Anyone near a robotic mower must be able to stop it with a hand or a foot, without aiming. Design the moving part that they hit. Positions are from its hinge axis, which lies across the mower.

- Hinge: 3 mm pins in two lugs on the lid, whose inner faces are 86.8 mm apart. The lid's surface is 6 mm below the axis.
- Switch plunger: 34.3 mm behind and 4.6 mm below. It opens after 0.8 mm and bottoms at 2.1 mm.
- A stand on the lid, 7 mm above the axis, takes the end stop. It is 79 mm wide and reaches from 12 to 48 mm behind the axis. It has a 12 mm hole 36 mm behind the axis, with a rubber boot that grips whatever passes through, about 4 mm thick.
- Two return springs, 7 mm across and 14 mm long as fitted, stand on it at ±22 mm, also 36 mm behind. Each pushes 1.6 N.
- Load: 150 N. Sun and rain.
- Above 22.5 mm, moving bodywork comes within 53 mm behind the axis.
- 30,000 a year.

A push must work wherever it lands, so the whole face lies behind the hinge and above it. Even the front edge is 8 mm behind. There the springs ask for 2 × 1.6 × 36 / 8 = 14 N, plus the boot and switch.

Red ASA keeps its colour outdoors and needs no paint. The shell is 86 mm wide and 23 mm high, with 2.2 mm walls and a face that slopes up toward the back.

A stem reaches down to 1 mm above the plunger. The button turns 4.5°, which lowers the stem over the plunger by 34.3 × sin 4.5° = 2.7 mm and presses the switch about 1.7 mm. That is past its opening point and short of its bottom.

Four ribs then land on the stand, so a 150 N push goes into the lid and not the switch. Two ears, 2.3 mm thick, carry the hinge holes. Their toes reach ahead of the pins and stop the button on the lid when it returns. At 2.6 mm the ears would stand 0.25 mm further in than the shell's wall above them, and that ledge would catch the mould's core. At 2.3 mm the core passes them with 0.05 mm to spare.

The model, in CadQuery:

```python
"""Stop button. Two ears hinge it ahead of its face and below it, so that a push down anywhere, or square to the face, brings the stem onto the switch. Their toes stop it on the lid when it returns.

Positions count from the mower's origin, on the ground under its rear axle: x points left, y back and z up. The hinge axis lies at y = -24, z = 182."""

import math
import cadquery as cq

SIDES = (1, -1)  # left (+x), right
TRIM = 2.2
DOME_Z = 176
STOP_HINGE = (-24, 182)
STOP_ANGLE = 4.5
STOP_PIN = (3, 12)
STOP_EAR, STOP_EAR_T = [(-32, 189), (-31.5, DOME_Z), (-28.5, DOME_Z), (-27, 177.6), (-19, 178), (4, 189)], 2.3  # y and z; thin enough for the mould's core to pass
STOP_FORM = [(189, 43, -16, 30), (192, 42.7, -15.5, 29.9), (209, 38.5, 5, 22), (212, 37, 11, 19)]  # z, half width, front, back
PLINTH_Z, STOP_Y, STOP_STEM, STOP_STEM_Z, STOP_SPRINGS, STOP_SEAT = 189, 12, 3.8, 178.4, 22, 203
BOOT_TOP = 199.2
RIBS = (13, 32)


def prism(w, h, at, z0, z1, draft=0.6):
    """A rectangle at z0, drawn to z1; it narrows that way by the draft."""
    taper = 2 * abs(z1 - z0) * math.tan(math.radians(draft))
    return (
        cq.Workplane("XY", origin=(*at, z0))
        .rect(w, h)
        .workplane(offset=z1 - z0)
        .rect(w - taper, h - taper)
        .loft(ruled=True)
    )


def peg(at, d, z0, z1, draft=0.5):
    """A boss or core pin of diameter d at z0 that narrows toward z1."""
    tip = d / 2 - abs(z1 - z0) * math.tan(math.radians(draft))
    return (
        cq.Workplane("XZ", origin=(*at, 0))
        .polyline([(0, z0), (d / 2, z0), (tip, z1), (0, z1)])
        .close()
        .revolve(360, (0, 0, 0), (0, 1, 0))
    )


def post(at, d, tip, root, draft=0.75):
    """A boss of diameter d at its tip, which widens toward its root."""
    return peg(at, d, tip, root, -draft)


def stop_form(depth):
    wires = []
    r = 1.5
    mid = r * (1 - math.sqrt(0.5))
    for k, (z, half, front, back) in enumerate(STOP_FORM):
        drop, slope = depth * (1, 0.3, 0.7, 1)[k], depth * (1, 1.1, 0.8, 0.3)[k]
        half, front, back, bevel = half - depth * (1, 1, 1, 0.8)[k], front + slope, back - min(slope, depth), (5, 5, 5, 2.5)[k]
        wires.append(
            cq.Workplane("XY", origin=(0, 0, z - drop))
            .moveTo(half - bevel, front)
            .lineTo(half, front + bevel * 0.7)
            .lineTo(half, back - r)
            .threePointArc((half - mid, back - mid), (half - r, back))
            .lineTo(r - half, back)
            .threePointArc((mid - half, back - mid), (-half, back - r))
            .lineTo(-half, front + bevel * 0.7)
            .lineTo(bevel - half, front)
            .close()
            .val()
        )
    return cq.Workplane(obj=cq.Solid.makeLoft(wires, True))


def rib_root(edge):
    """Whether an edge joins the side of a rib to the shell."""
    c = edge.Center()
    beside = any(abs(abs(c.x) - x) < 1 for x in RIBS)
    return beside and edge.BoundingBox().xlen < 1 and (c.z > 195 or c.y < -12.8)


stem = post((0, STOP_Y), STOP_STEM, STOP_STEM_Z, STOP_FORM[-1][0] - 1, 0.55)
seats = [(s * STOP_SPRINGS, STOP_Y) for s in SIDES]
foot, side, front = STOP_FORM[0][:3]
landing = (
    cq.Workplane("XY", origin=(0, 0, PLINTH_Z))
    .rect(100, 80)
    .extrude(220 - PLINTH_Z)
    .rotate((0, *STOP_HINGE), (1, *STOP_HINGE), STOP_ANGLE)
)

room = stop_form(TRIM)
for x in RIBS:  # ribs that land on the plinth
    for s in SIDES:
        rib = prism(2, 32 - front, (s * x, (front + 32) / 2), 215, PLINTH_Z + 1)
        room = room.cut(rib.intersect(landing))
room = room.edges().filter(rib_root).fillet(TRIM / 4)
room = room.cut(prism(17, 1.8, (0, STOP_Y), 215, BOOT_TOP))
for p in seats:
    room = room.cut(post(p, 7.4, STOP_SEAT, 215))

ear = (
    cq.Workplane("YZ")
    .polyline(STOP_EAR)
    .close()
    .extrude(side + 5)
    .intersect(prism(STOP_EAR_T, 80, (side - STOP_EAR_T / 2, 0), foot, DOME_Z - 1))
)

button = stop_form(0).cut(room).union(ear).union(ear.mirror("YZ")).union(stem)
for p in seats:
    button = button.union(post(p, 5.4, STOP_SEAT - 2.5, STOP_SEAT + 0.1))
    button = button.cut(peg(p, 3, STOP_SEAT - 2.5, STOP_FORM[-1][0] - 3, 0.75))
button = button.cut(
    cq.Workplane("YZ", origin=(0, *STOP_HINGE))
    .circle((STOP_PIN[0] + 0.3) / 2)
    .extrude(side + 1, both=True)
)

result = button
```
